This is the last frame of an unmanned aircraft's fuselage, and it carries the engine. We need 40 a year.

Datum: the propeller axis, y right, z up. The frame is bonded into a skin 296 mm wide inside, from z −269 to +99, to the section on the lines drawing. A 0.5 mm stainless heat shield covers its whole rear face.

- Four engine buffers, 40 mm across with M8 studs, at y ±70, z ±60. Each pushes with up to 510 N, pulls with 310 N and carries 135 N sideways.
- Six M4 cowling brackets at y ±130, z +17 and −40, and y ±111, z −185.
- Cable grommets in 24 mm holes at y ±100, z −20.
- 12 mm ways for the fuel hose at y 48, z −94 and the throttle lead at y −40, z −89.
- A 6 mm deck, top at z −109, with two 30 mm tabs at y ±80.

Keep it light.

The frame has to spread four point loads into a thin skin and locate the deck. Birch plywood does both: it bonds well, and a laser cuts outline, holes and tab slots in one go, so they are true to each other.

I make it 9 mm thick. Under a 24 mm washer, a pull of 310 N presses on the wood with only 0.8 MPa. The slots have 0.1 mm of glue room at each end of a tab and 0.2 mm above and below.

The steel shield closes the rear face anyway, so I can open the wood where nothing is mounted. One window is 184 × 102 mm, below the deck; the other is 84 × 86 mm, between the buffers. Together they save about 150 g. The upper one stays over 20 mm clear of the buffers' rims, so each buffer is backed by wood all round. Corner radii of 25 and 30 mm keep cracks from starting.

The part in CadQuery (millimetres):

```python
"""Firewall. x runs aft from its front face, y to the right, z up from the ground: the brief's datum, the propeller axis, lies at z = 615 (PROP_Z)."""

import math
import cadquery as cq

BOND = 0.1
CLEAR = {3: 3.4, 4: 4.5, 5: 5.5, 6: 6.6, 8: 9}
POD = ((20, 102, 487, 519, 508, 616, 2), (160, 117, 464, 506, 518, 668, 2), (340, 133, 437, 490, 531, 728, 2.2), (500, 142, 419, 474, 560, 765, 2.3), (700, 148, 400, 459, 600, 783, 2.5),
       (880, 150, 388, 448, 628, 787, 2.8), (1070, 150, 376, 436, 646, 769, 3.3), (1300, 150, 363, 423, 657, 745, 3.5), (1700, 150, 340, 400, 645, 710, 3.2))
POD_STATIONS = tuple(range(84, 1681, 76))
TAIL_X = 1635
BELLY = 2.6  # fullness of the lower corners
LEAN = math.tan(math.radians(1.5))  # draft of all formed walls
POD_WALL = 1.8
HOSE_WAY_D = 12
FIREWALL = (TAIL_X - 9, 9)
DECK = 6
TAB = 30
REAR_DECK_Z = 506
FLOOR_TABS = 80
PROP_Z = 615
BUFFERS = [(y, z) for y in (-70, 70) for z in (-60, 60)]
COWL_BRACKETS = ((130, 632), (130, 575), (111, 430))  # y, z of their feet on both sides
ENGINE_LOOM, FUEL_WAY, THROTTLE_WAY = (100, 595), (48, 521), (-40, 526)  # y, z in the firewall
LOOM_WAY_D = 24
Y = cq.Vector(0, 1, 0)
Z = cq.Vector(0, 0, 1)


def span(y0, y1, z0, z1):
    """A rectangle across x, on the front face."""
    return cq.Workplane("YZ").center((y0 + y1) / 2, (z0 + z1) / 2).rect(y1 - y0, z1 - z0)


def between(rows, x):
    """The row at x, on curves through the rows that never overshoot them."""
    rates = [[(v - u) / (b[0] - a[0]) for u, v in zip(a, b)] for a, b in zip(rows, rows[1:])]
    slopes = [rates[0], *([2 * p * q / (p + q) if p * q > 0 else 0 for p, q in zip(a, b)] for a, b in zip(rates, rates[1:])), rates[-1]]
    k = min(max(sum(r[0] <= x for r in rows) - 1, 0), len(rows) - 2)
    h = rows[k + 1][0] - rows[k][0]
    t = (x - rows[k][0]) / h
    return [(1 + 2 * t) * (1 - t) ** 2 * a + t * (1 - t) ** 2 * h * p + t * t * (3 - 2 * t) * b + t * t * (t - 1) * h * q for a, b, p, q in zip(rows[k], rows[k + 1], slopes[k], slopes[k + 1])]


def quarter_point(row, turn, way):
    """On the shoulder (way 1) or the belly (-1), from the side (turn 0) to the middle (1)."""
    x, half, keel, low, high, crown, fullness = row
    base, rise, power = (high, crown - high, fullness) if way > 0 else (low, keel - low, min(fullness, BELLY))
    c, s = abs(math.cos(turn * math.pi / 2)), math.sin(turn * math.pi / 2)
    u, v = (w * (c**power + s**power) ** (-1 / power) for w in (c, s))
    y = (half - LEAN * max(rise, 0) * v) * u
    return cq.Vector(x, y, base + (rise - way * LEAN * y) * v)


def quarter(rows, x, wall, way, count=12):
    ahead, here, behind = (between(rows, x + step) for step in (-0.5, 0, 0.5))
    points, runs = [], []
    for k in range(count + 1):
        turn = k / count
        a, b = max(turn - 0.001, 0), min(turn + 0.001, 1)
        run = (quarter_point(here, b, way) - quarter_point(here, a, way)) * (1 / ((b - a) * count))
        inward = Y * -1 if k == 0 else Z * -way if k == count else cq.Vector(0, -run.z, run.y).normalized() * way
        slope = (quarter_point(behind, turn, way) - quarter_point(ahead, turn, way)).dot(inward)
        points.append(quarter_point(here, turn, way) + inward * (wall * math.hypot(1, slope)))
        runs.append(run)
    return cq.Edge.makeSpline(points, tangents=[runs[0], runs[-1]], parameters=list(range(count + 1)), scale=False)


def section(rows, x, wall=0):
    """The outline across x."""
    belly, shoulder = quarter(rows, x, wall, -1), quarter(rows, x, wall, 1)
    edges = [belly, cq.Edge.makeLine(belly.startPoint(), shoulder.startPoint()), shoulder]
    return cq.Wire.assembleEdges(edges + [edge.mirror("XZ") for edge in edges])


def pod(wall=0):
    return cq.Solid.makeLoft([section(POD, x, wall) for x in POD_STATIONS])


def frame_outline(frame):
    """What fits inside the skin at both faces of a frame."""
    inside = pod(POD_WALL + BOND)
    front, back = (
        cq.Face.makePlane(1800, 1800, (x, 0, 0), (1, 0, 0)).intersect(inside).Faces()[0].translate(cq.Vector(-x, 0, 0))
        for x in (frame[0], sum(frame))
    )
    shoulders = back.intersect(cq.Face.makeFromWires(span(-200, 200, 560, 850).val()))
    belly = front.intersect(cq.Face.makeFromWires(span(-200, 200, 300, 560).val()))
    return shoulders.Faces()[0].fuse(belly.Faces()[0]).clean().Faces()[0]


def tab_slot(z, y, play=BOND):
    return span(y - TAB / 2 - play, y + TAB / 2 + play, z - DECK - 2 * BOND, z + 2 * BOND)


# buffers, cowling, engine looms, fuel hose and throttle lead
holes = (
    cq.Workplane("YZ")
    .pushPoints([(y, PROP_Z + z) for y, z in BUFFERS])
    .circle(CLEAR[8] / 2)
    .pushPoints([(side * y, z) for side in (-1, 1) for y, z in COWL_BRACKETS])
    .circle(CLEAR[4] / 2)
    .pushPoints([(side * ENGINE_LOOM[0], ENGINE_LOOM[1]) for side in (-1, 1)])
    .circle(LOOM_WAY_D / 2)
    .pushPoints([FUEL_WAY, THROTTLE_WAY])
    .circle(HOSE_WAY_D / 2)
    .extrude(FIREWALL[1])
)

frame = cq.Workplane(obj=cq.Solid.extrudeLinear(frame_outline(FIREWALL), cq.Vector(FIREWALL[1], 0, 0)))
for y in (-FLOOR_TABS, FLOOR_TABS):
    frame = frame.cut(tab_slot(REAR_DECK_Z, y).extrude(FIREWALL[1]))
frame = (
    frame.cut(span(-92, 92, 378, 480).extrude(FIREWALL[1]).edges("|X").fillet(30))
    .cut(span(-42, 42, 572, 658).extrude(FIREWALL[1]).edges("|X").fillet(25))
    .cut(holes)
)

result = frame
```
